A servo motor turns a robot's waist through a 69-tooth spur wheel of module 2 and 20° pressure angle, whose axis lies 88 mm from the motor's; the mating gear is needed 300 times a year. Measured from the shoulder on the motor shaft, the 19 mm shaft is 30 mm long, has a 6 mm wide key from 5 to 25 mm and an M6 thread in its end, and the wheel's teeth lie from 12 to 30 mm. It runs in grease at up to 4330 rpm, reverses at every cycle and passes 7.2 N m at peak, with little backlash allowed.

The centre distance settles the tooth count: 2 × 88 / 2 − 69 = 19. At peak the teeth carry 7.2 / 0.019 = 380 N, which is modest, but they mesh thousands of times a minute. I therefore hob them in 16MnCr5 and case harden them, then grind the bore so that it runs true after hardening.

The teeth are 20 mm wide and overlap the wheel by 1 mm on each side, so a small axial error costs no contact. Each tooth is thinned by 0.08 mm, which keeps the backlash small.

A plain hub, 32 mm across, fills the space up to the shaft's shoulder. It is smaller than the 33 mm root circle, so the hob can run out over it.

The whole piece is 31 mm long, 1 mm more than the shaft, so an end washer clamps the gear and not the shaft. The keyway is broached 2.8 mm deep and leaves nearly 4 mm to the tooth roots.

The part in build123d (millimetres):

```python
"""Waist pinion. Its toothed end, at the tip of the shaft, lies on z = 0; the shaft's shoulder is at z = 31."""

import math
from collections import namedtuple
from build123d import *

X, Y, Z = Vector(1, 0, 0), Vector(0, 1, 0), Vector(0, 0, 1)
LOW = (Align.CENTER, Align.CENTER, Align.MIN)
LEAD = 0.5  # lead-in of seats and spigots
STOCK = 3  # a bore's cut begins twice this far outside its face
Bore = namedtuple("Bore", "face steps")
FIT = "H7"


def facing(normal, x=0, y=0, z=0):
    return Plane((x, y, z), x_dir=Y if abs(normal.X) > 0.9 else X, z_dir=normal)


def polar(radius, angle):
    return radius * math.cos(math.radians(angle)), radius * math.sin(math.radians(angle))


Motor = namedtuple("Motor", "name frame flange body cap cap_d pilot pilot_h circle screw stator journal bearing bearing_w seal collar shaft shaft_end key bore sockets grams")
MOTOR_80 = Motor("AC servo motor, 80 frame, 220 V 750 W, 2.39 N m at 3000 rpm, 6000 rpm at most, with shaft seal, sockets, 24 V brake and 17-bit multi-turn encoder",
                 80, 8, 112, 28, 68, 70, 3, 90, 6, 70, 25, 47, 12, 35, 5, 19, 35, (6, 20), 0, [(17, 56), (12, 102)], 3300)
KEY_SEAT = {6: (3.5, 2.8, 0.3), 3: (1.8, 1.4, 0.2)}  # DIN 6885: depth in the shaft and in the hub, and the chamfer
MODULE = 2
PINION_TEETH = 19
BACKLASH = 0.08
PINION_W, PINION_L, PINION_HUB = 20, 31, 32
PINION_BORE = Bore(facing(Z, z=PINION_L), [(MOTOR_80.shaft, PINION_L, FIT)])


def outline(points, plane=Plane.XY):
    """A face through points (u, v); a third number rounds that corner."""
    face = Face(Wire.make_polygon([p[:2] for p in points]))
    for p in points:
        if len(p) > 2:
            face = face.fillet_2d(p[2], [face.vertices().sort_by_distance((*p[:2], 0))[0]])
    return plane * (face if face.normal_at().Z > 0 else -face)


def turn(points, plane=Plane.XY, mode=Mode.ADD):
    """Revolves points (radius, z) about the plane's normal."""
    revolve(outline(points, plane * Plane.XZ.location), axis=Axis(plane.origin, plane.z_dir), mode=mode)


def solid(profile):
    """A turned outline, closed along its axis."""
    return [(0, profile[0][1]), *profile, (0, profile[-1][1])]


def bore_profile(bore):
    """(radius, z) from the mouth inward."""
    points, z = [], 0
    for d, depth, *fit in bore.steps:
        points += [(d / 2 + LEAD, z), (d / 2, z - LEAD)] if fit else [(d / 2, z)]
        z = -depth
        points.append((d / 2, z))
    return points


def cut_bores(*bores, above=2 * STOCK):
    for bore in bores:
        points = bore_profile(bore)
        straight = points[0][0] == points[1][0]
        turn(solid([(points[0][0], above), *points[straight:]]), bore.face, Mode.SUBTRACT)


def gear_face(teeth):
    """Involute teeth of 20 degrees, the first one on +x."""
    pitch = MODULE * teeth / 2
    base, tip, root = pitch * math.cos(math.radians(20)), pitch + MODULE, pitch - 1.25 * MODULE

    def half(r):
        involute = lambda a: math.tan(a) - a
        return math.degrees((math.pi * MODULE / 2 - BACKLASH) / (2 * pitch) + involute(math.radians(20)) - involute(math.acos(min(base / r, 1))))

    foot, edges = max(base, root + 0.3 * MODULE), []
    flank = [(r, half(r)) for r in (foot, (foot + tip) / 2, tip)]
    toe = flank[0][1] + math.degrees(0.2 * MODULE / root)
    for k in range(teeth):
        at = lambda r, a: polar(r, 360 * k / teeth + a)
        edges += [Edge.make_line(at(root, -toe), at(foot, -flank[0][1])), Edge.make_three_point_arc(*(at(r, -a) for r, a in flank)),
                  Edge.make_three_point_arc(at(tip, -flank[2][1]), at(tip, 0), at(tip, flank[2][1])),
                  Edge.make_three_point_arc(*(at(r, a) for r, a in flank[::-1])), Edge.make_line(at(foot, flank[0][1]), at(root, toe)),
                  Edge.make_line(at(root, toe), at(root, 360 / teeth - toe))]
    return Face(Wire(edges))


def cut_keyway(motor):
    width = motor.key[0]
    Box(motor.shaft / 2 + KEY_SEAT[width][1], width, 400, align=(Align.MIN, Align.CENTER, Align.CENTER), mode=Mode.SUBTRACT)


with BuildPart() as pinion:
    extrude(gear_face(PINION_TEETH), amount=PINION_W, dir=Z)
    Cylinder(PINION_HUB / 2, PINION_L, align=LOW)
    cut_bores(PINION_BORE)
    cut_keyway(MOTOR_80)

result = pinion.part
```
